The hoist body hangs from its trolley by two identical lugs, one on each side of the trolley's plate. Please design the lug.

Datum: the body's flat top pad, at the middle of the 8 mm trolley plate.
- Body: two M10 threads per lug, 65 mm each way along the plate and 38 mm out from its mid-plane.
- Trolley: two 16 mm pins, 55 mm each way, 115 mm above the pad. Each pin holds a stack 21 mm wide over both lugs, with the plate between them.
- The rail's underside is 150 mm above the pad.

Worst case is a snagged rope: 1,720 N in all, about 17 mm to one side of the plate. That levers one lug down and the other up, so allow 2,800 N on one lug, with up to 2,100 N of it at one pin. The crane works indoors. 400 a year.

Bolts point up and pins lie flat, so the simplest lug is an angle. One plate of S235, laser cut and folded once, gives both faces without a weld. It is tumbled and powder coated.

The plate is 6 mm thick. With the outer face 10.5 mm from the mid-plane, the inner face stands 0.5 mm clear of the trolley plate. The pull acts 30.5 mm from the bolts. Across the bolt line 148 mm of metal remains, 74 mm for each pin's half. The harder pulled half takes 2,100 N, so bending is 2,100 × 30.5 / (74 × 6² / 6) = 144 N/mm², about 61% of the steel's yield of 235 N/mm². The lug holds the snagged rope without bending for good.

The lug is 170 mm long, 20 mm past each bolt. It ends 20 mm above the pins, which leaves 11.8 mm over each 16.4 mm hole and 15 mm below the rail. The 8 mm inside bend stops well short of the bolt heads. Upper corners are rounded to 20 mm and foot corners to 10 mm.

CAD program (build123d, mm):

```python
"""Suspension lug."""

import math
from dataclasses import dataclass
from build123d import *

PITCH = {3: 0.5, 4: 0.7, 5: 0.8, 6: 1.0, 8: 1.25, 10: 1.5, 12: 1.75, 16: 2.0}
CLEAR = {3: 3.4, 4: 4.5, 5: 5.5, 6: 6.6, 8: 9, 10: 11, 16: 17}


def tan(a):
    return math.tan(math.radians(a))


def facing(at, out):
    """A place whose z points along out."""
    return Plane(Vector(at), z_dir=out).location


@dataclass
class Holes:
    """Like holes: their mouths and the way out of them. kind: drill, flat, ream or tap. sink: (diameter, depth) of a counterbore."""

    mouths: list
    out: tuple
    d: float
    depth: float
    kind: str = "drill"
    through: bool = False
    sink: tuple = None
    fine: float = None

    @property
    def pitch(self):
        return self.fine or PITCH[self.d]

    @property
    def core(self):
        """Diameter and depth of the drill that goes before a tap or reamer."""
        if self.kind == "tap":
            return round(self.d - self.pitch + 0.001, 1), self.depth + (0 if self.through else 3 * self.pitch)
        return round(self.d) - 0.2, self.depth + (0 if self.through else 1)

    def places(self, lift=0):
        return [facing(Vector(p) + Vector(self.out) * lift, self.out) for p in self.mouths]


def axial(points, z, way, *sizes, **more):
    return Holes([(x, y, z) for x, y in points], (0, 0, way), *sizes, **more)


def drill(*patterns):
    """Cuts the holes in the piece that is being built; blind ones end in the drill's point."""
    tools = []
    for h in patterns:
        mouth = [(h.sink[0] / 2, 1), (h.sink[0] / 2, -h.sink[1]), (h.d / 2, -h.sink[1])] if h.sink else [(h.d / 2, 1)]
        side = [(0, 1), *mouth, (h.d / 2, -h.depth)]
        if h.kind in ("tap", "ream") and not h.through:
            side += [(h.core[0] / 2, -h.depth), (h.core[0] / 2, -h.core[1])]
        r, z = side[-1]
        side.append((0, z if h.through or h.kind == "flat" else z - r * tan(20)))
        tool = Solid.revolve(Face(Wire.make_polygon([(r, 0, z) for r, z in side])), 360, Axis.Z)
        tools += [tool.moved(place) for place in h.places()]
    if tools:
        add(tools, mode=Mode.SUBTRACT)


def outline(corners, plane=Plane.XY):
    """A face through corners (x, y) or (x, y, radius)."""
    with BuildSketch() as sketch:
        with BuildLine():
            Polyline(*[c[:2] for c in corners], close=True)
        make_face()
        for x, y, r in (c for c in corners if len(c) > 2):
            fillet(sketch.vertices().sort_by_distance((x, y))[0], r)
    face = sketch.face()
    return plane * (face if face.normal_at().Z > 0 else -face)


def bent_strip(path, t, radius, plane):
    """The section of a strip of thickness t along a centre line, with that inside radius at its bends."""
    ways = [(Vector(b) - Vector(a)).normalized() for a, b in zip(path, path[1:])]
    sides = {1: [], -1: []}
    for k, point in enumerate(path):
        a, b = ways[max(k - 1, 0)], ways[min(k, len(ways) - 1)]
        across, turn = Vector(-a.Y - b.Y, a.X + b.X) / (1 + a.dot(b)), a.cross(b).Z
        for side, corners in sides.items():
            p = Vector(point) + across * (side * t / 2)
            corners.append((p.X, p.Y, radius + t * (side * turn < 0)) if abs(turn) > 1e-6 else (p.X, p.Y))
    return outline(sides[1] + sides[-1][::-1], plane)


HANDLE_Z = 477
DRUM_Z = HANDLE_Z + 660
BRIDGE_Z = DRUM_Z + 300
PIN_Z, PIN_PITCH, PIN_HOLE = -35, 55, 16.4
PIN_GRIP = 21
LUG_T, LUG_BEND, LUG_L, LUG_FOOT, LUG_H, LUG_BOLTS, LUG_CORNERS = 6, 8, 170, 54, 135, (65, 38), (10, 20)
PAD_Y = 150
LUG_PATH = [(LUG_FOOT, LUG_T / 2), ((PIN_GRIP - LUG_T) / 2, LUG_T / 2), ((PIN_GRIP - LUG_T) / 2, LUG_H)]
LUG_PIN_Z = BRIDGE_Z + PIN_Z - DRUM_Z - PAD_Y

with BuildPart() as part:
    extrude(bent_strip(LUG_PATH, LUG_T, LUG_BEND, Plane.YZ), LUG_L / 2, both=True)
    fillet(part.edges().filter_by(Axis.Y).group_by(Axis.Z)[-1], LUG_CORNERS[1])
    fillet(part.edges().filter_by(Axis.Z).group_by(Axis.Y)[-1], LUG_CORNERS[0])
    drill(axial([(s * LUG_BOLTS[0], LUG_BOLTS[1]) for s in (-1, 1)], LUG_T, 1, CLEAR[10], LUG_T, through=True))
    drill(Holes([(s * PIN_PITCH, PIN_GRIP / 2, LUG_PIN_Z) for s in (-1, 1)], (0, 1, 0), PIN_HOLE, LUG_T, through=True))

result = part.part
```
